Pulling this part off a swimming robot must cut its drives. It carries a magnet over a switch inside the hull, and anyone at the poolside has to find it and pull it with wet fingers.

- Socket on the hull: a tunnel 24.4 mm wide, 7.9 mm high and 31 mm deep, open toward the bow. Its floor lies 1.3 mm above the top of the hull, a tube of 75 mm diameter.
- A cable tie 1.2 mm thick runs round the hull 20 mm ahead of the tunnel's mouth; the key must pass over it on the way out.
- A sprung ridge in its roof, 4.5 mm from the closed end, stands 1.2 mm down. It has 45° flanks and a 0.6 mm flat.
- Magnet: disc 20 × 6 mm, lying flat, its centre 17 mm from the closed end and as near the hull as possible.
- Switch: a reed switch that lies along the hull, its middle 14 mm astern of the magnet's centre, where the field runs along it.
- It should push in with about 8 N, come out with about 10 N and stay in while swimming.
- A 1.2 mm lanyard keeps it from getting lost.
- Always wet; five a year.

The key is a small block with a pocket, a groove and an eye. Printed in nylon powder it needs no tooling, and red paint makes it easy to find.

It is 24 mm wide and 7.5 mm thick, which leaves 0.2 mm all round in the tunnel as drawn. Sintered nylon can come out 0.3 mm off on either part, and paint adds to that, so a key may bind. After painting, try each key in its socket, and sand its sides and top until it slides freely up to the ridge. With both parts off the other way, the ridge catches the key by only 0.2 mm instead of 0.8 mm. So draw each key out with a spring balance too, and print a thicker one if it lets go well under 10 N. Of its 43 mm of length, 12 mm stay outside to grip, with two shallow fingertip dents and a 3 mm eye for the lanyard. It goes in toward the stern, so the passing water pushes it home. On the way out, a key that lies on the tunnel's floor clears the cable tie by only 0.1 mm, less than the printing error, and can catch on it after 8 mm. So file a 1 mm bevel along the lower edge of the grip's end, which lets it ride over the tie.

The magnet's pocket opens toward the hull and is 20.6 mm across and 6.3 mm deep. The magnet is potted in epoxy, with only 0.3 mm under it, so it loses little field and stays dry.

A 30° ramp at the leading edge lifts the sprung ridge, which then drops into a groove 1.1 mm deep with 45° flanks. The steeper flanks make pulling out harder than pushing in. The groove starts just beyond the pocket's edge, so it doesn't thin the roof over the magnet.

The part in CadQuery (millimetres):

```python
"""Magnet key. Slides astern into its socket, so the water pushes it home, and lies over the reed switch; pulled out, it cuts the drives.

x points astern from the magnet's centre, so the tunnel's closed end is x = 17; z points up from the hull's axis.
"""

import math
import cadquery as cq

HULL_D = 75
R = HULL_D / 2
PRINT_PLAY = 0.3  # round a printed fit
KEY_NOSE = 17
KEY_GRIP = 26
KEY_W = 24
KEY_T = 7.5
KEY_CORNER = 3
KEY_Z, KEY_PLAY = R + 1.5, 0.2  # its underside clears the cable tie on the way out
KEY_EYE, KEY_EYE_X, KEY_DENT = 3, -21, 4  # for the lanyard and two fingertips
DETENT_X, DETENT, DETENT_FLAT = 12.5, 1, 0.6  # the socket's ridge lies so deep in the key's groove; about 8 N in, 10 N out
MAGNET_D, MAGNET_T, POTTING = 20, 6, 0.3  # potted in epoxy


def detent(play):
    """The section of the socket's ridge, or with play of the key's groove: flanks at 45 degrees."""
    low, rise, flat = KEY_Z + KEY_T - DETENT - play, DETENT + KEY_PLAY + play, DETENT_FLAT / 2
    return (
        cq.Workplane("XZ")
        .polyline([(DETENT_X - flat, low), (DETENT_X + flat, low), (DETENT_X + flat + rise, low + rise), (DETENT_X - flat - rise, low + rise)])
        .close()
    )


part = (
    cq.Workplane("XY", origin=(0, 0, KEY_Z))
    .moveTo((KEY_NOSE - KEY_GRIP) / 2, 0)
    .rect(KEY_NOSE + KEY_GRIP, KEY_W)
    .extrude(KEY_T)
    .edges("|Z")
    .fillet(KEY_CORNER)
    .pushPoints([(KEY_EYE_X + 1, s * (KEY_W / 2 + KEY_DENT - 1)) for s in (-1, 1)])
    .circle(KEY_DENT)
    .cutBlind(KEY_T)
    .pushPoints([(KEY_EYE_X, 0)])
    .circle(KEY_EYE / 2)
    .cutBlind(KEY_T)
    .pushPoints([(0, 0)])
    .circle(MAGNET_D / 2 + PRINT_PLAY)
    .cutBlind(POTTING + MAGNET_T)
)

# a ramp of 30 degrees lifts the sprung ridge, and a chamfer finds the socket's floor
ramp = (DETENT + KEY_PLAY) / math.tan(math.radians(30))
nose = (
    cq.Workplane("XZ")
    .polyline([(KEY_NOSE - ramp, KEY_Z + KEY_T), (KEY_NOSE, KEY_Z + KEY_T - DETENT - KEY_PLAY), (KEY_NOSE, KEY_Z + KEY_T)])
    .close()
    .polyline([(KEY_NOSE - ramp, KEY_Z), (KEY_NOSE, KEY_Z), (KEY_NOSE, KEY_Z + DETENT + KEY_PLAY)])
    .close()
    .extrude(KEY_W, both=True)
)

result = part.cut(nose).cut(detent(KEY_PLAY / 2).extrude(KEY_W, both=True))
```
